Two 0.8 mm motor leads lie in an open channel under each arm of a small quadcopter. Design what closes it. Datum: motor axis at the arm's outer face; x runs toward the hinge, depth is behind the face.

The channel is 6.2 wide. Its walls end 3.4 deep as far as x 13.5, then slope down to 6.1 deep at x 23.5 and stay there to x 27.4. Its roof is 1.4 deep. Bosses for 1.4 mm screws end 6.1 deep at x 25.7, 11.7 to either side.

At the motor, a sleeve 10.4 across has a slit 2.5 wide, down to 12 deep, round an 8 mm can. At the hinge, a magnet 7 wide is glued into a slot open underneath, from x 28.1 to 31.6, its underside 5.1 deep. It must not fall out, and the leads pass under its middle.

Landing shocks are the only load. Quantity: 400,000 a year.

One ABS moulding does three jobs here: it covers the leads, shuts in the magnet and fills the sleeve's slit.

The strip is 6.0 wide and 1 thick. It is cranked to follow the channel, 2.4 deep at its upper face near the motor and 6.1 near the hinge. That leaves 1.0 under the channel's roof for the 0.8 leads. The mould's parting line follows the crank, so there are no slides.

A cross strap, 3 wide with rounded ends, reaches the two bosses. Both screws sit near the hinge end, where the magnet has to be held.

Beyond the strap, two prongs reach under the magnet and end 0.05 below it. Each is 2.2 wide, and the 2.4 gap between them passes both leads side by side.

At the other end a tongue 2.1 wide stands in the sleeve's slit, down to 11.6 deep and 0.15 off the can. It closes the slit without pressing on the motor.

The model, in CadQuery:

```python
"""Wire cover. Closes the spine, the arm's wire channel, from below.

The origin is the motor axis at the arm's outer face. x runs away from the hinge, so the brief's x is negative here; depth is -z.
The panel is the arm, and the pod is the motor's sleeve.
"""

import math
import cadquery as cq

WALL = 1
RIM_HALF = 28.5
SKIRT = 1.05  # wall of the arm's sloping rim, measured level
HINGE_X, HINGE_DROP = 30, 6
BARREL_R = 1.7
MAGNET_FACE = (5, 3)  # long and high; a pair of magnets holds each panel level
MAGNET_THICK = 3.5
MAGNET_FLANGE = 7
MAGNET_RISE = 2.4
MAGNET_FOOT = MAGNET_RISE - MAGNET_FACE[1] / 2
WIRE_SLOT = 2.2
SPINE_DEEP = 3.4
CHANNEL_HALF = 3.1
POD_D, POD_LONG = 10.4, 12
RAMP_X = (-13.5, -23.5)  # the spine deepens between these
STRAP_X, STRAP_Y, STRAP_DROP = -25.7, 11.7, 6.1  # screws of the wire cover
MOTOR_D = 8
CLEAR = 1.6


def slab(xs, ys, zs, draft=0):
    """A block that narrows by its draft from the first height to the second."""
    long, wide = abs(xs[1] - xs[0]), abs(ys[1] - ys[0])
    less = 2 * abs(zs[1] - zs[0]) * math.tan(math.radians(draft))
    return (
        cq.Workplane("XY", origin=(sum(xs) / 2, sum(ys) / 2, zs[0]))
        .rect(long, wide)
        .workplane(offset=zs[1] - zs[0])
        .rect(long - less, wide - less)
        .loft(ruled=True)
    )


def both(half):
    return -half, half


def wire_cover_line(down=0):
    """The upper face of the wire cover, from the hinge to the pod."""
    return [(SKIRT - RIM_HALF + 0.1, -STRAP_DROP - down), (RAMP_X[1] + down / 3, -STRAP_DROP - down),
            (RAMP_X[0] + down / 3, WALL - SPINE_DEEP - down), (-POD_D / 2 - 0.15, WALL - SPINE_DEEP - down)]


straps = [(STRAP_X, y) for y in both(STRAP_Y)]
cover = (
    cq.Workplane("XZ")
    .polyline(wire_cover_line(WALL) + wire_cover_line()[::-1])
    .close()
    .extrude(CHANNEL_HALF - 0.1, both=True)
)
cover = cover.union(
    cq.Workplane("XY", origin=(0, 0, -STRAP_DROP))
    .pushPoints([(STRAP_X + 0.1, 0)])
    .slot2D(2 * STRAP_Y + 0.4 + 3, 3, 90)
    .extrude(-WALL)
)
root, back = STRAP_X - 1, MAGNET_THICK - BARREL_R - HINGE_X
front, top = 1 - BARREL_R - HINGE_X, MAGNET_FOOT - HINGE_DROP - 0.05
for side in (1, -1):
    cover = cover.union(
        cq.Workplane("XZ", origin=(0, -side * (WIRE_SLOT / 2 + 0.1), 0))
        .polyline([(root, -STRAP_DROP), (back, -STRAP_DROP), (back - 0.2, top), (front + 0.2, top), (front, -STRAP_DROP - WALL / 2),
                   (front + 0.3, -STRAP_DROP - WALL), (root, -STRAP_DROP - WALL)])
        .close()
        .extrude(side * ((MAGNET_FLANGE - WIRE_SLOT) / 2 - 0.2))
    )
cover = cover.union(
    slab((-POD_D / 2 - 0.2, -MOTOR_D / 2 - 0.15), both(WIRE_SLOT / 2 - 0.05), (WALL - SPINE_DEEP, 0.4 - POD_LONG), 0.55)
)
cover = cover.cut(
    cq.Workplane("XY", origin=(0, 0, -STRAP_DROP)).pushPoints(straps).circle(CLEAR / 2).extrude(-WALL)
)

result = cover
```
